At each end of a servo motor's rotor core sits a ring from which metal can be drilled to balance the rotor, and which also closes off the ends of the magnets; that makes 6,000 rings a year. The ring presses on a 19.04 mm steel shaft seat, and at the front it fills the 3 mm between a shaft shoulder and the core. The magnets touch it between 15.3 and 18.3 mm from the axis, the rotor is put in through a stator bore of 19 mm radius, and the ring must still grip at 100 °C and 1,500 rpm.

Steel against the magnets' ends would short-circuit part of their flux, so the ring is brass. C360 turns and drills easily, and its density gives weight to remove in little length.

The ring is turned from tube, 3 mm thick and 35 mm across. That covers 2.2 mm of each magnet's end and passes the stator bore with 1.5 mm a side to spare. A flat-bottomed drilling 4 mm wide and 2 mm deep, at 14 mm radius, takes off about 0.2 g, or 3 g mm of unbalance. An ordinary drill won't do at that depth: its point is 1.2 mm long and would come through the ring into the core.

Brass expands more than steel: 9e-6 x 19 x 80 is about 0.014 mm at 100 °C. The bore is therefore 18.98 H7. At its largest, 19.001 mm, it is still 0.039 mm tight when cold, so the hot ring keeps its hold. Chamfers of 0.3 mm help it onto the shaft.

The part in CadQuery (millimetres):

```python
"""Balance ring."""

import cadquery as cq

CORE_SEAT_R = 9.5
PRESS_TIGHT = 0.02
BALANCE_R, BALANCE_THICK, BALANCE_EDGE = 17.5, 3, 0.3
BALANCE_BORE_R = CORE_SEAT_R - PRESS_TIGHT / 2  # bored under size, so that the brass still grips on a hot rotor

result = (
    cq.Workplane("XY")
    .circle(BALANCE_R)
    .circle(BALANCE_BORE_R)
    .extrude(BALANCE_THICK)
    .edges("%CIRCLE")
    .chamfer(BALANCE_EDGE)
)
```
